A small three-hulled survey boat gets its sideways stability from two slim outer hulls. Design one that serves on either side.

Datum: x from the outer hull's centre line, y forward, z up from the ground the boat stands on.
- It closes over a stub under the boat's flat wing. The wing's underside is at z = 292 and the stub's foot at z = 270. The stub runs from y = -576 to 600 and at its foot is about 59 mm wide amidships, 46 at y = -380 and 47 at y = 390. Its sides lean out by 3° going up, which makes it about 2 mm wider at the wing.
- The joint must be watertight and take up a millimetre or so of scatter.
- Waterline at z = 219, where it must offer at least 0.045 m² of waterplane.
- Stay within 43 mm of the centre line, for a propeller duct, and between y = -622 and 652.
- It must drain ashore through a fitting that needs a 12 mm hole and a 20 mm flat.
- Salt water, sun, beaching.
- 120 a year.

At 120 a year a long hollow hull suits thermoforming. I draw ASA, which stands sunlight, keel up over a raised tool. That leaves the keel thickest, where stones may strike it. The wall is 2.6 mm.

The shape is symmetrical about its centre line, so one tool makes both sides. It narrows all the way down from about 69 mm at the rim, so it lifts off the tool.

The rim is trimmed level at z = 289.5, 2.5 mm short of the wing. Amidships its inside stands about 1.4 mm off the stub, room for a bed of elastic sealant that takes up the scatter.

At the waterline the hull is about 1,080 mm long and 58 wide with full ends, which gives 0.053 m². The keel lies at z = 174 and is flat in the middle. The 12 mm drain hole is there, at y = 60, at the lowest level.

The part in build123d (millimetres):

```python
"""Float."""

import math
from build123d import *

FLOAT_WALL = 2.6
KEEL_Z = 122
AMA_Z = 174
WET_Z = 292
AMA_X = 320
AMA_LINES = [(WET_Z + 6, -606, 634, 35, 0.72, 0.117), (225, -590, 590, 30.5, 0.7, 0.117), (AMA_Z, -420, 540, 28, 0.78, 0.11), (AMA_Z, -200, 400, 13, 0.9, 0.08)]
FLOAT_TOP = WET_Z - 2.5
DRAINS = [(0, -260, KEEL_Z), (-AMA_X, 60, AMA_Z), (AMA_X, 60, AMA_Z)]
DRAIN_D = 12


def hollowed(outside, inside, z):
    """The shell between two forms that are both open at height z."""
    mouths = [[f for f in form.faces().filter_by(Plane.XY) if abs(f.center().Z - z) < 1e-3][0] for form in (outside, inside)]
    skins = [f for form, mouth in zip((outside, inside), mouths) for f in form.faces() if not f.is_same(mouth)]
    openings = [Face(wide, [narrow]) for narrow, wide in zip(*(mouth.inner_wires() for mouth in mouths))]
    return Solid(Shell([*skins, *openings, Face(mouths[0].outer_wire(), [mouths[1].outer_wire()])]))


def hull_point(lines, down, around):
    """A point of a hull's skin: down runs from 6 mm above the wing's underside (0) to the flat of the keel (1), around from the stem."""
    z, aft, fore, half, full, blunt = (sum(math.comb(3, k) * down**k * (1 - down) ** (3 - k) * value for k, value in enumerate(column)) for column in zip(*lines))
    across = full * math.sin(around) + (1 - full) * math.sin(around) ** 3
    along = (1 + blunt) * math.cos(around) - blunt * math.cos(3 * around)
    return Vector(half * across, (aft + fore) / 2 + (fore - aft) / 2 * along, z)


def float_body(lines, depth, waterlines=12, points=48, step=1e-3):
    """One hull, lofted through its waterlines, depth inside its skin."""
    wires = []
    for down in (k / waterlines for k in range(waterlines + 1)):
        ring = []
        for turn in (2 * math.pi * (k / points + 1 / 4) for k in range(points)):
            around = turn - 0.35 * math.sin(2 * turn)  # closer at stem and stern
            skin = lambda a, b: hull_point(lines, down + a, around + b)
            out = (skin(0, step) - skin(0, -step)).cross(skin(step, 0) - skin(-step, 0)).normalized()
            if not down:  # the top waterline stays level
                out = Vector(out.X, out.Y) / (1 - out.Z**2)
            ring.append(skin(0, 0) - out * depth)
        wires.append(Wire([Edge.make_spline(ring, periodic=True, parameters=list(range(points + 1)))]))
    return Solid.make_loft(wires)


def float_form(depth, top=FLOAT_TOP):
    with BuildPart(mode=Mode.PRIVATE) as form:
        add(float_body(AMA_LINES, depth))
        split(bisect_by=Plane.XY.offset(top), keep=Keep.BOTTOM)
    return form.part


with BuildPart() as shell:
    add(hollowed(float_form(0), float_form(FLOAT_WALL), FLOAT_TOP))
    with Locations((0, *DRAINS[1][1:])):
        Cylinder(DRAIN_D / 2, 4 * FLOAT_WALL, mode=Mode.SUBTRACT)

result = shell.part
```
